Two of these in each server cooling kit join a through hose to a cold plate's port. One carries 2 l/min of PG25 and sends half into the plate; the other gathers it again.

- Port, from its datum outward: 6.6 mm bore from 0.8 to 2.2 mm, 8.7 mm to 4.6, opening to 9.5 mm at 5.8, mouth at 10.
- Seal: O-ring 6.5 x 1.5.
- Lock: a flat fork, 0.8 mm thick, centred at 6.9 mm, its legs 6.6 mm apart. The fitting must be free to swivel.
- Hoses: 6.35 mm bore, 12 mm outside, in line with each other, square to the port, their axis at 15.5 mm. Clamps are 7 mm wide.
- Room: 6 mm above and below the port's axis, but only 5.1 mm below it over a screw head, 4.7 mm wide, centred 22.1 mm out from the datum and 6.1 mm to one side.
- 3 bar working, 4.5 bar proof, up to 60 °C. No aluminium or zinc.
- Yearly need: 4,000.

Flow sets the bores. The trunk is 4.7 mm, where 2 l/min runs at 1.9 m/s: fast, but a wider bore would thin the barbs. The branch carries half and needs only 4 mm. Both widen outward by 0.6° a side so that their core pins draw.

I mould it in glass-filled PPS. The barbs have an 8.2 mm crest for the 6.35 mm hose and a 7.4 mm neck for the clamp. Slides form them whole and the necks are then turned, so no parting line runs under the hose. At the neck's thin end 1.1 mm of wall is left.

The stem's 6.5 mm tip holds the O-ring against a shoulder at 4.4 mm. Behind it a 1 mm groove takes the fork, which holds 27 N at 4.5 bar and lets the stem turn. A 9.3 mm length guides it in the port's mouth. The block between the barbs is 17 mm long and 10 mm high, inside the room, though its outer edge clears the screw head by only 0.1 mm. That is too little: the 9.3 mm length has 0.1 mm of play all round in the 9.5 mm mouth, and a turn of about 1° one way sets the block on the head. So as drawn the tee isn't free to swivel. The block's upper and lower outer edges must get a 2 mm chamfer, which leaves 1 mm over the head and stays clear of the barbs' roots.

The model, in FreeCAD:

```python
"""Tee. The origin is where the hoses' axis crosses the port's, 15.5 mm out from the port's datum; -y points into the port."""

import FreeCAD as App
import Part
from FreeCAD import Vector
import math

core_draft = 0.6
side_draft = 1
fork_at = 6.9
fork_t = 0.8
fork_play = 0.2
fitting_at, fitting_face = 15.5, 5.3
guide_d = 9.3
stem_d = 8.5
stem_shoulder = 4.4
tip_d = 6.5
tip_end = 1
trunk_bore, branch_bore = 4.7, 4  # for the flow of both plates and of one
barb_l, barb_d, crest_d, crest_l, nose_d = 14.5, 7.4, 8.2, 3, 6.2
tee_l, tee_h, tee_edge = 17, 10, 0.6
hose_gap = 0.5

origin = Vector(0, 0, 0)
x_axis, y_axis, z_axis = Vector(1, 0, 0), Vector(0, 1, 0), Vector(0, 0, 1)


def turned(points, axis):
    """A solid of revolution from its half profile in the XY plane."""
    profile = Part.makePolygon([Vector(x, y, 0) for x, y in points + points[:1]])
    return Part.Face(profile).revolve(origin, axis, 360)


def barb(stop):
    """A hose barb along x, flared at its root; the hose goes on as far as stop, and is clamped on the turned neck."""
    root, end = stop - hose_gap, stop + barb_l
    return turned(
        [(root, 0), (end, 0), (end, nose_d / 2), (end - crest_l, crest_d / 2), (end - crest_l, barb_d / 2),
         (stop + hose_gap, barb_d / 2), (root, barb_d / 2 + 2 * hose_gap)],
        x_axis,
    )


def stem():
    """What a fitting plugs into a port, along -y: the O-ring sits on the tip, and the groove takes the fork."""
    root, shoulder, end = 1 - fitting_face, stem_shoulder - fitting_at, tip_end - fitting_at
    inner, outer = [fork_at - fitting_at + side * (fork_t + fork_play) / 2 for side in (-1, 1)]
    return turned(
        [(0, end), (tip_d / 2 - 0.2, end), (tip_d / 2, end + 0.3), (tip_d / 2, shoulder), (stem_d / 2, shoulder),
         (stem_d / 2, inner), (tip_d / 2, inner), (tip_d / 2, outer), (guide_d / 2, outer), (guide_d / 2, root),
         (0, root)],
        y_axis,
    )


def waterway(d, start, end):
    """A fitting's bore along x, widening toward its mouth for draft."""
    return turned(
        [(start, 0), (end, 0), (end, d / 2 + (end - start) * math.tan(math.radians(core_draft))), (start, d / 2)],
        x_axis,
    )


# The corner centres stay put along the draft, so both sections are offsets of one rectangle
x, y = tee_l / 2 - tee_edge, fitting_face - tee_edge
corners = Part.makePolygon([Vector(-x, -y, 0), Vector(x, -y, 0), Vector(x, y, 0), Vector(-x, y, 0), Vector(-x, -y, 0)])
middle = corners.makeOffset2D(tee_edge)
top = corners.makeOffset2D(tee_edge - tee_h / 2 * math.tan(math.radians(side_draft)))
top.translate(Vector(0, 0, tee_h / 2))
half = Part.makeLoft([middle, top], True, True)

tee = half.fuse(half.mirror(origin, z_axis)).fuse(stem())
for angle in (0, 180):
    tee = tee.fuse(barb(tee_l / 2).rotated(origin, z_axis, angle))
for angle in (0, 180):
    tee = tee.cut(waterway(trunk_bore, 0, tee_l / 2 + barb_l).rotated(origin, z_axis, angle))
tee = tee.cut(waterway(branch_bore, 0, fitting_at - tip_end).rotated(origin, z_axis, -90))

result = tee.removeSplitter()
Part.show(result)
```
